Frame of a servo motor; 40,000 a year. Datum: mounting face, z rearward, cable side −X.

- Machine: 60 mm square, pilot 50 h7 x 3, four M5 on a 70 circle, heads behind the flange.
- Front bearing 35 x 11 from z 2.5, under a 47.5 mm ring with three M2.5 on a 41 circle, from +X.
- Stator 55.09 across, z 20 to 70, shrunk in. Resin fills the room before it.
- Rotor, 28.3 across, enters from the front.
- Rear shield at z 89: spigot 55.46 x 4.5, M3 at (±27, ±17).
- On −X: cover 28 x 22 centred on z 67, M2.5 at y ±7.5; lead axis 7 mm out, clamp screws M2 at z 60.2, y ±6; earth screw M3 at z 75.6, y 5.3; plug 4 x 8.2 at z 76.6, y −3.85. M4 earth point near the flange.

Loads: 324 N on the bearing, 3.81 Nm. About 100 °C, water jets.

Flange, bearing hub and body in one piece leave no joint between bearing and stator. A380 die casting suits that shape at 40,000 a year. Side slides form the corner reliefs for the M5 heads and the bosses on the cable side.

The stator leaves 2.5 mm of wall at the flats. The core tapers by 1.1 degrees, and the stator seat is bored to 55 mm from the rear. Pilot, face and bearing seat are then turned from that bore, so they run true to it.

The shrink fit weakens as the aluminium warms. Six ribs therefore cross the pocket round the hub, and the resin between them keys the stator: 3.81 Nm is 163 N at their radius, over about 240 mm².

A 30 mm way behind the bearing shoulder passes the rotor. The threads under the cable-side cover are blind, so no water follows the screws. The lead's clamp has its lower half cast on, with a ribbed groove. A 5.2 x 9.6 mm window passes the plug.

The model, in build123d:

```python
"""Housing."""

import math
from build123d import *

SQUARE = 60
FLANGE_T, EAR_R, EDGE_R = 7.5, 3.5, 0.6
RELIEF_EDGE, RELIEF_ROOT = 19.4, 20.2
RELIEF_EDGE_R, RELIEF_ROOT_R = 2, 4
HOUSING_L = 89
SCREW_FAR = 27
FRAME_NEAR = 17
FRAME_SCREWS = [(a * SCREW_FAR, b * FRAME_NEAR) for a, b in ((1, 1), (-1, 1), (-1, -1), (1, -1))]
FRAME_THREAD, FRAME_DRILL = 7, 8.5
PITCH = {2: 0.4, 2.5: 0.45, 3: 0.5, 4: 0.7, 12: 1.5}
CAST_R = 0.7
RELIEF_L, RELIEF_DEPTH = 2, 0.3  # undercut at the shoulders that the laminations stop on
PILOT_D, PILOT_H = 49.99, 3
BOLT_CIRCLE, BOLT_HOLE = 70, 5.5
EARTH_AT, EARTH_SPOT_D, EARTH_SPOT_DEPTH = 5, 9, 0.3
EARTH_THREAD, EARTH_DRILL = 6.5, 8.5
FRONT_BEARING, FRONT_BEARING_AT = (15, 35, 11, 21.4), 2.5  # 6202, the fixed bearing
FRONT_SHOULDER_AT = FRONT_BEARING_AT + FRONT_BEARING[2]
RECESS_D, ROTOR_WAY_D, HUB_D, HUB_END = 47.6, 30, 42, 15
PLATE_T, RIB_T, RIB_END, CORE_D, CORE_DRAFT, POCKET_DRAFT = 4, 2.4, 13, 51.7, 1.1, 3
EARTH_RIB_T, EARTH_RIB_END = 6, 9
REGISTER_D = 55.5
WINDOW_L, WINDOW_W, WINDOW_R = 5.2, 9.6, 1.5  # for the phase plug
CARRIER_CIRCLE, CARRIER_THREAD, CARRIER_DRILL, CARRIER_SCREW_BOSS_D = 41, 6, 7.2, 5
CARRIER_ANGLES = (0, 120, 240)
STACK_AT = 20
STACK_L = 50
STACK_END = STACK_AT + STACK_L
STATOR_D = 55
CAP_H = 4.5
HEADER_H = 4.2
HEADER_Y = -3.85
HEADER_AT = STACK_END + CAP_H + HEADER_H / 2
BLOCK_AT = 67
BLOCK_SCREW_Y = 7.5
BLOCK_BOSS_D = 5
BLOCK_BOSS_H = 2.8
BLOCK_THREAD, BLOCK_DRILL = 4.5, 5.2  # blind, so that no water follows the screws
LEAD_H = 7
CLAMP_X, CLAMP_L, CLAMP_W, CLAMP_SCREW_Y, CLAMP_THREAD, CLAMP_DRILL = -6.8, 4.8, 16.2, 6, 5, 5.8
CLAMP_R, CLAMP_DEPTH, CLAMP_RIB = 3.6, 3.2, 0.3  # each half's groove; the 7 mm lead is pressed to 6.4, and to 5.8 at two ribs
LUG_XY, LUG_BOSS_D, LUG_BOSS_H, LUG_THREAD, LUG_DRILL = (8.6, 5.3), 5.6, 5.4, 5.6, 6.4
CLAMP_SCREWS = [(CLAMP_X, CLAMP_SCREW_Y), (CLAMP_X, -CLAMP_SCREW_Y)]
LOW = (Align.CENTER, Align.CENTER, Align.MIN)
HIGH = (Align.CENTER, Align.CENTER, Align.MAX)


def tan(degrees):
    return math.tan(math.radians(degrees))


def half_section(*corners):
    """Half of a round piece's section, from (diameter, z) corners."""
    with BuildSketch(Plane.XZ) as sketch:
        Polygon(*[(d / 2, z) for d, z in corners], align=None)
    return sketch.sketch


def tapped(m, thread, drilled):
    """Half section of a blind tapped hole that runs down from z = 0, with the drill's point."""
    core = m - PITCH[m]
    return half_section((0, 0), (m, 0), (m, -thread), (core, -thread), (core, -drilled), (0, -drilled - core / 2 / tan(70)))


def tapped_hole(m, thread, drilled):
    with BuildPart() as hole:
        revolve(tapped(m, thread, drilled), Axis.Z)
    return hole.part


def off_axis(edge):
    return math.hypot((edge @ 0.5).X, (edge @ 0.5).Y)


def inside_corners(part):
    """The sharp edges of a casting where two faces meet in a hollow."""
    faces = {}
    for face in part.faces():
        for edge in face.edges():
            faces.setdefault(edge, []).append(face)
    sides = {edge: [face.normal_at(edge @ 0.5) for face in pair] for edge, pair in faces.items() if len(pair) == 2}
    return ShapeList(edge for edge, (a, b) in sides.items() if a.get_angle(b) > 30 and part.is_inside(edge @ 0.5 + (a - b) * 0.05))


def body_outline(z):
    """The square with its four corner reliefs, through which the mounting screws are reached."""
    half = SQUARE / 2
    corner = [(half, RELIEF_EDGE), (RELIEF_ROOT, RELIEF_ROOT), (RELIEF_EDGE, half)]
    corners = [tuple(Vector(p).rotate(Axis.Z, turn))[:2] for turn in (0, 90, 180, 270) for p in corner]
    with BuildSketch(Plane.XY.offset(z)) as sketch:
        Polygon(*corners, align=None)
        fillet(sketch.vertices().filter_by(lambda v: abs(abs(v.X) - abs(v.Y)) < 1), RELIEF_ROOT_R)
        fillet(sketch.vertices().filter_by(lambda v: max(abs(v.X), abs(v.Y)) > half - 0.01), RELIEF_EDGE_R)
    return sketch.sketch


def cable_side(z, out=0):
    """A plane on the cable side of a round piece: X along the motor, Y up, Z outward."""
    return Plane(origin=(-SQUARE / 2 - out, 0, z), x_dir=(0, 0, 1), z_dir=(-1, 0, 0))


def core_d(z):
    """The housing's bore as it is cast."""
    return CORE_D + 2 * (z - PLATE_T) * tan(CORE_DRAFT)


def clamp_groove():
    """The ribbed groove in each half of the lead's clamp: along X, and down from the joint at z = 0."""
    rib = [(-0.5, CLAMP_R), (-0.2, CLAMP_R - CLAMP_RIB), (0.2, CLAMP_R - CLAMP_RIB), (0.5, CLAMP_R)]
    with BuildPart() as groove:
        with BuildSketch(Plane.XY.offset(CLAMP_R - CLAMP_DEPTH)):
            Polygon((CLAMP_L, 0), (CLAMP_L, CLAMP_R), *[(side * CLAMP_L / 4 - x, r) for side in (1, -1) for x, r in rib], (-CLAMP_L, CLAMP_R), (-CLAMP_L, 0), align=None)
        revolve(axis=Axis((0, 0, CLAMP_R - CLAMP_DEPTH), (1, 0, 0)))
    return groove.part


def clamp_cradle():
    """The half of the lead's clamp that is cast on the housing."""
    lean = 2 * LEAD_H * tan(2)
    with BuildPart() as cradle:
        with BuildSketch():
            RectangleRounded(CLAMP_L + lean, CLAMP_W + lean, 1.2)
        extrude(amount=LEAD_H, taper=2)
        with Locations((0, 0, LEAD_H)):
            add(clamp_groove(), mode=Mode.SUBTRACT)
    return cradle.part


def housing_casting():
    """Flange and housing in one, with the bearing hub and its ribs, before the seats are cut."""
    pocket_taper, cradle = 2 * (HUB_END - PLATE_T) * tan(POCKET_DRAFT), clamp_cradle()
    with BuildPart() as casting:
        with BuildSketch():
            RectangleRounded(SQUARE, SQUARE, EAR_R)
        extrude(amount=FLANGE_T)
        fillet(casting.edges().group_by(Axis.Z)[-1], EDGE_R)
        extrude(body_outline(FLANGE_T / 2), amount=HOUSING_L - FLANGE_T / 2)
        revolve(half_section((0, HUB_END), (HUB_D - pocket_taper, HUB_END), (HUB_D, PLATE_T), (CORE_D, PLATE_T),
                             (core_d(HOUSING_L), HOUSING_L), (0, HOUSING_L)), Axis.Z, mode=Mode.SUBTRACT)
        with BuildSketch(Plane.XY.offset(RIB_END)):
            with PolarLocations((HUB_D + CORE_D) / 4, 5, start_angle=-120, angular_range=300):
                Rectangle(7, RIB_T)
        extrude(amount=PLATE_T - RIB_END - 1, taper=-POCKET_DRAFT)
        with BuildSketch(Plane.XY.offset(EARTH_RIB_END)):
            with PolarLocations(CARRIER_CIRCLE / 2, len(CARRIER_ANGLES)):
                Circle(CARRIER_SCREW_BOSS_D / 2)
            with Locations((-(HUB_D + CORE_D) / 4, 0)):
                Rectangle(7, EARTH_RIB_T)
        extrude(amount=PLATE_T - EARTH_RIB_END - 1, taper=-POCKET_DRAFT)
        fillet(inside_corners(casting.part).filter_by(lambda e: off_axis(e) < STATOR_D / 2), CAST_R)
        with Locations(cable_side(BLOCK_AT)):
            with Locations((0, BLOCK_SCREW_Y), (0, -BLOCK_SCREW_Y)):
                Cone(BLOCK_BOSS_D / 2, BLOCK_BOSS_D / 2 - BLOCK_BOSS_H * tan(3), BLOCK_BOSS_H, align=LOW)
            with Locations(LUG_XY):
                Cone(LUG_BOSS_D / 2 + LUG_BOSS_H * tan(3), LUG_BOSS_D / 2, LUG_BOSS_H, align=LOW)
            with Locations((CLAMP_X, 0)):
                add(cradle)
    return casting.part


def bearing_seat():
    """(diameter, z) of the front bearing's seat, H7, open to the front, with its shoulder and the way for the rotor."""
    seat = FRONT_BEARING[1]
    return [(seat + 0.5, 0), (seat, 0.45), (seat, FRONT_SHOULDER_AT), (ROTOR_WAY_D, FRONT_SHOULDER_AT), (ROTOR_WAY_D, HUB_END)]


def stator_seat():
    """(diameter, z) from the stator's shoulder: relief, seat, lead-in, and the register for the rear shield."""
    relief = STATOR_D + 2 * RELIEF_DEPTH
    return [(relief, STACK_AT), (relief, STACK_AT + RELIEF_L / 2), (STATOR_D, STACK_AT + RELIEF_L), (STATOR_D, STACK_END),
            (REGISTER_D, STACK_END + 1), (REGISTER_D, HOUSING_L - 1), (REGISTER_D + 0.8, HOUSING_L)]


with BuildPart() as housing:
    add(housing_casting())
    revolve(half_section((RECESS_D, 0), (RECESS_D, -PILOT_H), (PILOT_D - 0.8, -PILOT_H), (PILOT_D, 0.4 - PILOT_H), (PILOT_D, 0)), Axis.Z)
    revolve(half_section((0, 0), *bearing_seat(), (0, HUB_END)), Axis.Z, mode=Mode.SUBTRACT)
    revolve(half_section((0, STACK_AT), *stator_seat(), (0, HOUSING_L)), Axis.Z, mode=Mode.SUBTRACT)
    with PolarLocations(BOLT_CIRCLE / 2, 4, start_angle=45):
        Cylinder(BOLT_HOLE / 2, FLANGE_T, align=LOW, mode=Mode.SUBTRACT)
    with PolarLocations(CARRIER_CIRCLE / 2, len(CARRIER_ANGLES)):
        add(tapped_hole(2.5, CARRIER_THREAD, CARRIER_DRILL), rotation=(180, 0, 0), mode=Mode.SUBTRACT)
    with Locations(*[(x, y, HOUSING_L) for x, y in FRAME_SCREWS]):
        add(tapped_hole(3, FRAME_THREAD, FRAME_DRILL), mode=Mode.SUBTRACT)
    # Earth point: a spot face with an M4 hole
    with Locations(cable_side(EARTH_AT)):
        Cylinder(EARTH_SPOT_D / 2, EARTH_SPOT_DEPTH, align=HIGH, mode=Mode.SUBTRACT)
        add(tapped_hole(4, EARTH_THREAD, EARTH_DRILL), mode=Mode.SUBTRACT)
    # Under the power block: the window for the phase plug, and blind threads for block, clamp and earth screw
    with BuildSketch(cable_side(HEADER_AT)), Locations((0, HEADER_Y)):
        RectangleRounded(WINDOW_L, WINDOW_W, WINDOW_R)
    extrude(amount=-6, mode=Mode.SUBTRACT)
    with Locations(cable_side(BLOCK_AT, BLOCK_BOSS_H)), Locations((0, BLOCK_SCREW_Y), (0, -BLOCK_SCREW_Y)):
        add(tapped_hole(2.5, BLOCK_THREAD, BLOCK_DRILL), mode=Mode.SUBTRACT)
    with Locations(cable_side(BLOCK_AT, LEAD_H)), Locations(*CLAMP_SCREWS):
        add(tapped_hole(2, CLAMP_THREAD, CLAMP_DRILL), mode=Mode.SUBTRACT)
    with Locations(cable_side(BLOCK_AT, LUG_BOSS_H)), Locations(LUG_XY):
        add(tapped_hole(3, LUG_THREAD, LUG_DRILL), mode=Mode.SUBTRACT)

result = housing.part
```
